Both handles of a car door act on this lever, which pushes a link to release the latch. Datum: its pivot, a 5 mm shoulder, in the lever's front face; z forward.

- Outside rod's clip: 6.8 mm hole in 2 mm sheet at (-5, 33), 150 N. Link pin: 3.5 mm tail at (-2, 10.5).
- The lever swings 20 degrees clockwise. At rest it bears on a steel flange's edge at x = -13.5, y = -26 to -28, from z = -1.2 backward. At full swing it meets a 7 mm rivet head that stands at (-13, -9).
- The inside handle's finger pushes with 150 N at first, and 200 N at full swing, towards -x at y = -22.5 to -24.5, z = -4 to -13, starting from x = 3.1.
- A return spring of 1 mm wire pulls along -y and hooks in at (-10.5, 4.5), z = -8.4.
- A riveting tool needs access to a shaft end at (8, -8).
- Salt water. 200,000 a year.

Three of the contacts lie behind the lever's plane, so a flat blank is not enough. Tabs bent from the sheet reach them without extra parts. The lever is 2 mm C45 from a progressive die, hardened to 42 to 46 HRC, zinc plated, and baked straight after plating, because hydrogen from the bath can crack steel this hard.

The long arm holds the rod's clip 33 mm from the pivot, and the link pin sits at 10.5 mm, so 150 N at the rod becomes 470 N at the link. The weakest section is a neck 3.6 mm wide between the rivet head and the finger: at full swing 200 N x 8.5 mm over 4.4 mm³ bends it with 385 MPa. The twist is worse: the finger then bears at z = -11.3, which is 10.3 mm behind the middle of the sheet, and 200 N x 10.3 mm over 3.5 mm³ shears the neck with 590 MPa, as hard on the steel as 1020 MPa in tension. C45 in its usual quenched and tempered state yields at about 500 MPa and would not hold; at 42 HRC it yields at about 1150 MPa. That leaves little in hand, so the drawing must state the hardness, and the lever needs a test.

One tab is the lug for the inside handle's finger. The second rests on the flange's edge. The third has a 2.5 mm hole for the return spring. The edge facing the rivet head is placed to touch it at 20 degrees.

Below the pivot the lever narrows to a waist, which leaves the riveting tool its way to the shaft's end.

The part in FreeCAD (millimetres):

```python
"""Opening lever."""

import FreeCAD as App
import Part
from FreeCAD import Vector
from math import atan2, cos, degrees, dist, radians, sin, tan


def polar(r, angle, about=(0, 0)):
    return (about[0] + r * cos(radians(angle)), about[1] + r * sin(radians(angle)))


def bearing(point, about=(0, 0)):
    return degrees(atan2(point[1] - about[1], point[0] - about[0]))


def turned(point, angle, about=(0, 0)):
    """A lever's point, turned about its pivot, which lies at about."""
    return polar(dist((0, 0), point), bearing(point) + angle, about)


T = 2
BEND_R = 3
BACK = -15
REAR = BACK - T
LEVER_Z = REAR - 1.8
TIES = [(-21, -1), (27.5, -16)]
LEVER_AT = (-8, 8)
RELEASE = 20
LEVER_PIVOT = 5.25
POST_HEAD = 7
PIN_TAIL = 3.5
TAIL_PLAY = 0.15
FLANGE_X = (-21.5, 2.5)
RETURN_Z = -27.2
ANCHOR_HOLE = 2.5
ROD_HOLE_AT, ROD_HOLE, LINK_PIN_AT, ANCHOR_AT = (-5, 33), 6.8, (-2, 10.5), (-4.5, RETURN_Z - LEVER_Z + T + BEND_R)
TAIL_X = FLANGE_X[0] - LEVER_AT[0]
POST_X = turned((TIES[0][0] - LEVER_AT[0], TIES[0][1] - LEVER_AT[1]), RELEASE)[0] + POST_HEAD / 2  # the edge that meets the tie rivet's head
LUG = ((-2, 0), 90, 90, [(-24.8, 0), (-24.8, -8.5, 1), (-18, -8.5, 1), (-18, 0)])  # for the inside lever's finger
TAIL = ((0, -25), 0, 90, [(TAIL_X - 3.5, 0), (TAIL_X - 3.5, -4.5, 1), (TAIL_X, -4.5, 1), (TAIL_X, 0)])  # rests on the flange's edge
ANCHOR = ((-6.5, 0), -90, 90, [(-8, 0), (-8, -7, 1.5), (-1.5, -7, 1.5), (-1.5, 0)])  # for the return spring
OPENING_LEVER = [(-2, -24.8), (-2, -15, 2), (1.4, -6.5, 5), (6.5, -2, 5), (6.5, 6, 8), (2, 22, 10), (2, 40, 6.5), (-12, 40, 6.5), (-12, 28, 5), (-6.5, 22, 3), (-6.5, 8), (-6.5, -3, 3),
                 (POST_X, -8, 3), (POST_X, -17.5, 2), (TAIL_X - 3.5, -18.5, 3), (TAIL_X - 3.5, -25), (TAIL_X, -25), (TAIL_X, -22.5, 1), (-7, -22, 1), (-5, -24.8, 1)]
LEVER_HOLES = [((0, 0), LEVER_PIVOT), (ROD_HOLE_AT, ROD_HOLE), (LINK_PIN_AT, PIN_TAIL + TAIL_PLAY)]


def outline(corners):
    points = [Vector(c[0], c[1], 0) for c in corners]
    bends = []  # start, middle and end of each corner's arc
    for i, corner in enumerate(corners):
        p = points[i]
        if len(corner) == 2:
            bends.append((p, None, p))
            continue
        r = corner[2]
        u = (points[i - 1] - p).normalize()
        v = (points[(i + 1) % len(points)] - p).normalize()
        half = u.getAngle(v) / 2
        inward = (u + v).normalize()
        setback = r / tan(half)
        bends.append((p + u * setback, p + inward * (r / sin(half) - r), p + v * setback))
    edges = []
    for i, (start, middle, end) in enumerate(bends):
        edges.append(Part.LineSegment(bends[i - 1][2], start).toShape())
        if middle is not None:
            edges.append(Part.Arc(start, middle, end).toShape())
    return Part.Face(Part.Wire(edges))


def tab_face(tab):
    """Where the outer face of a tab lies; it is bent down from a sheet whose top is z = 0, to the right of its fold."""
    at, direction, angle, _ = tab
    return (
        App.Placement(Vector(at[0], at[1], -T - BEND_R), App.Rotation(Vector(0, 0, 1), direction))
        * App.Placement(Vector(0, 0, 0), App.Rotation(Vector(1, 0, 0), angle))
        * App.Placement(Vector(0, 0, BEND_R + T), App.Rotation())
    )


def bent_tab(tab):
    angle, corners = tab[2:]
    x0, x1 = corners[0][0], corners[-1][0]
    section = Part.Face(Part.makePolygon([
        Vector(x0, 0, -T), Vector(x1, 0, -T), Vector(x1, 0, 0), Vector(x0, 0, 0), Vector(x0, 0, -T),
    ]))
    bend = section.revolve(Vector(0, 0, -T - BEND_R), Vector(-1, 0, 0), angle)
    flat = outline(corners).extrude(Vector(0, 0, -T))
    piece = bend.fuse(flat)
    piece.Placement = tab_face(tab)
    return piece


def flat_piece(face, thickness, holes):
    """A blank under z = 0 with its round holes."""
    piece = face.extrude(Vector(0, 0, -thickness))
    for at, d in holes:
        piece = piece.cut(Part.makeCylinder(d / 2, thickness + 2, Vector(at[0], at[1], -thickness - 1)))
    return piece


lever = flat_piece(outline(OPENING_LEVER), T, LEVER_HOLES)
for tab in (LUG, TAIL, ANCHOR):
    lever = lever.fuse(bent_tab(tab))
anchor_hole = Part.makeCylinder(ANCHOR_HOLE / 2, T, Vector(ANCHOR_AT[0], ANCHOR_AT[1], -T))
anchor_hole.Placement = tab_face(ANCHOR) * anchor_hole.Placement

result = lever.cut(anchor_hole).removeSplitter()
Part.show(result)
```
